Link a tilting camera head to the boom above a sorting cell. Datum: the tilt pivot, y to the rear, z up.

The head's fork grips this part between two round lands, 8 mm across and 4 mm apart, on an M4 screw, with 185 N. The head's rear wall is 7.6 mm in front of the pivot. It must meet a solid stop at 30° of tilt each way, at heights up to 5.6 mm from the pivot.

The boom's flat underside is at z −10, with a 6.2 mm slot along y. An M5 × 10 button-head screw at y 64 pulls on a T-nut whose neck fills the slot for 4 mm each side of the screw. The boom's end is normally at y 26, behind a 3 mm cap. The part slides 31 mm forward and 8 mm back from there and must not twist.

A hand may put 50 N on the head, 37 mm in front of the pivot. 2,000 a year.

A hand on the head makes this a short cantilever, so it is moulded in glass-filled nylon, PA6-GF30.

A 4 mm blade fills the fork. Its nose has two sloping faces that meet the head's wall at 30° each way. Behind the pivot the blade flares into a tongue 16 mm wide and 10 mm high. The tongue is a channel with 2.4 mm ribs, which keeps the walls mouldable. At the screw it is 4.5 mm thick, so an M5 × 10 reaches the nut.

Two keys, 5.9 mm wide and 1.3 high, run in the slot on either side of the T-nut and stop the tongue twisting. Their sloped inner ends centre the nut.

The top is cored 2 mm deep between y 29 and 53. The worst section is at the core's rear end, y 53: 50 N × 90 mm = 4.5 N m. With about 470 mm⁴ and 5.7 mm to the ribs' edge, that gives 54 MPa, about half of what the moist material bears.

The model, in CadQuery:

```python
"""Camera slide."""

import math
import cadquery as cq

M5_CLEAR = 5.5
HEIGHT = 405
PROFILE = 20
BOOM_UNDER = HEIGHT - PROFILE
KEY_W = 5.9
KEY_H = 1.3
KEY_L = 3
KEY_PLAY = 0.3
KEY_LEAD = 0.7
NUT_RIB_L = 8
CAM_R = 28.5
CAM_H = 28
CAM_Z = HEIGHT - CAM_H
PIVOT_Y = 37
PIVOT_Z = 18
PIVOT_D = 4.2
TILT = 30
FORK_ROOT_Y = CAM_R + 0.9
BLADE_T, BLADE_BACK, BLADE_STOP = 4, 15, (1, 6.4)  # the stop faces run from, to
TONGUE_W, TONGUE_T, TONGUE_HOLE, TONGUE_KEY_AT = 16, 4.5, 64, NUT_RIB_L / 2 + KEY_PLAY
TONGUE_H, TONGUE_RIB, TONGUE_FLARE = 10, 2.4, (12, 28)  # a channel that flares out of the blade from, to
TONGUE_TOP, TONGUE_END = BOOM_UNDER - CAM_Z - PIVOT_Z, TONGUE_HOLE + 11


def lean(height, draft):
    return abs(height) * math.tan(math.radians(draft))


def drafted(length, width, radius, start, end, draft, at=(0, 0)):
    """A block that has its size at the height start and narrows toward end."""
    less = 2 * lean(end - start, draft)
    wide = cq.Sketch().rect(length, width).vertices().fillet(radius)
    narrow = cq.Sketch().rect(length - less, width - less).vertices().fillet(radius)
    return (
        cq.Workplane("XY", origin=(*at, start))
        .placeSketch(wide, narrow.moved(cq.Location(cq.Vector(0, 0, end - start))))
        .loft(ruled=True)
    )


def tongue_outline(inset=0, tip=(BLADE_T / 2, TONGUE_FLARE[0])):
    half, tail = TONGUE_W / 2 - inset, TONGUE_END - TONGUE_W / 2
    flare = TONGUE_FLARE[1] + inset / 4
    return (
        cq.Workplane("XY", origin=(0, 0, TONGUE_TOP - TONGUE_H))
        .moveTo(-tip[0], tip[1])
        .lineTo(*tip)
        .lineTo(half, flare)
        .lineTo(half, tail)
        .threePointArc((0, tail + half), (-half, tail))
        .lineTo(-half, flare)
        .close()
    )


def stop_point(along):
    """A point of the camera's wall, turned to the end of the tilt."""
    out, turn = FORK_ROOT_Y - PIVOT_Y, math.radians(-TILT)
    return (
        out * math.cos(turn) - along * math.sin(turn),
        out * math.sin(turn) + along * math.cos(turn),
    )


under = TONGUE_TOP - TONGUE_H
# At each end of the tilt the camera's wall lies on one face of the nose
near, far = [stop_point(along) for along in BLADE_STOP]
blade = (
    cq.Workplane("YZ")
    .polyline([
        far, near, (near[0], -near[1]), (far[0], -far[1]),
        (8, under), (BLADE_BACK, under), (BLADE_BACK, 2), (BLADE_BACK - 8, far[1]),
    ])
    .close()
    .extrude(BLADE_T / 2, both=True)
)
channel = tongue_outline(TONGUE_RIB, (1, BLADE_BACK)).extrude(TONGUE_H - TONGUE_T, taper=1)
core = drafted(TONGUE_W - 5, 24, 2, TONGUE_TOP, TONGUE_TOP - 2, 2, (0, TONGUE_HOLE - 23))
key = (
    cq.Workplane("YZ", origin=(0, TONGUE_HOLE + TONGUE_KEY_AT, TONGUE_TOP))
    .polyline([(0, 0), (KEY_L, 0), (KEY_L, KEY_H), (KEY_LEAD, KEY_H), (0, KEY_H - KEY_LEAD)])
    .close()
    .extrude(KEY_W / 2, both=True)
)
screw = cq.Workplane("XY", origin=(0, TONGUE_HOLE, TONGUE_TOP)).circle(M5_CLEAR / 2).extrude(2 * TONGUE_H, both=True)
pivot = cq.Workplane("YZ").circle(PIVOT_D / 2).extrude(BLADE_T, both=True)

slide = (
    blade
    .union(tongue_outline().extrude(TONGUE_H))
    .cut(channel)
    .cut(core)  # cored out
    .union(key)
    .union(key.rotate((0, TONGUE_HOLE, 0), (0, TONGUE_HOLE, 1), 180))
    .cut(screw)
    .cut(pivot)
)

result = slide
```
